A glue head hangs from a bar that bridges a conveyor belt. One post on each rail holds up that bar: 24 posts a year.

The post stands on the rail's top face, which is 30 mm wide and has a slot along its middle with a 6.2 mm mouth. The bar, 30 × 30 mm with the same slots, lies across the belt with its underside 200 mm above the rail. The bridge must be able to move along the rails when the machine is set up, and must stand square to them. On one post a 4 mm air tube is clipped to the outer face, 72 mm up.

Bar and head are light. The worst load comes when a case catches the glue tips, 7 mm above the rail at their lowest. With 10 kg on the belt and a friction of 0.35 it pushes with 10 × 9.81 × 0.35 = 34 N along the belt. Assume that one post takes it all.

Moving the bridge along the rails rules out a post that is bolted to one spot. A plain length of 30 × 30 mm slotted profile in 6063-T6, sawn square to 200 mm and anodised, needs no holes at all. Corner brackets grip its slots and the rail's, so the bridge slides when they are loosened. The square ends set the bar's height and keep the post upright.

The section matches the 30 mm width of rail and bar, so the post itself does not jut out toward the belt. The slots on all four faces leave a free one on the outside for the air tube's clip.

Strength is ample. The tips hang 193 mm below the post's top, so a caught case makes 34 × 193 = 6,600 N mm there. On a section modulus of about 2,400 mm³ that is 2.7 MPa.

The ends stay untapped, because no screw enters them.

The part in build123d (millimetres):

```python
"""Bridge post."""

from build123d import *

GRID = 30
PROFILE_R = 2
SLOT_MOUTH, SLOT_LIP, SLOT_WIDE, SLOT_SHOULDER, SLOT_FLOOR = 6.2, 3, 16.3, 5.4, 9.75
CORE_D = 5
CORNER_VOID = 3.5
WEB = 2
BRIDGE_H = 200
SIDES = (-1, 1)


def grid(dx, dy):
    return [(a * dx / 2, b * dy / 2) for a in SIDES for b in SIDES]


def profile_section(cores, width):
    """One cell, or two along x, each round a core hole: a slot in every outer face, and a hollow between the cells."""
    half, face = width / 2, GRID / 2
    floor = SLOT_WIDE / 2 - SLOT_FLOOR + SLOT_SHOULDER
    flank = [(floor, -SLOT_FLOOR), (SLOT_WIDE / 2, -SLOT_SHOULDER), (SLOT_WIDE / 2, -SLOT_LIP), (SLOT_MOUTH / 2, -SLOT_LIP), (SLOT_MOUTH / 2, 1)]
    with BuildSketch() as section:
        RectangleRounded(2 * half, GRID, PROFILE_R)
        with Locations(*[Location((x, s * face), 90 - 90 * s) for x in cores for s in SIDES], *[Location((s * half, 0), -90 * s) for s in SIDES]):
            Polygon(*flank, *[(-x, y) for x, y in flank[::-1]], align=None, mode=Mode.SUBTRACT)
        with Locations(*grid(2 * (half - CORNER_VOID), GRID - 2 * CORNER_VOID)):
            Circle(CORNER_VOID / 2, mode=Mode.SUBTRACT)
        with Locations(*[(x, 0) for x in cores]):
            Circle(CORE_D / 2, mode=Mode.SUBTRACT)
        if len(cores) == 2:
            neck, belly = max(cores) - SLOT_WIDE / 2 - WEB, max(cores) - face + SLOT_FLOOR
            quarter = [(belly, floor), (neck, floor + belly - neck), (neck, face - WEB)]
            right = [(x, -y) for x, y in quarter[::-1]] + quarter
            Polygon(*right, *[(-x, -y) for x, y in right], align=None, mode=Mode.SUBTRACT)
    return section.sketch


SQUARE = ((0,), GRID)

with BuildPart() as post:
    extrude(profile_section(*SQUARE), BRIDGE_H)

result = post.part
```
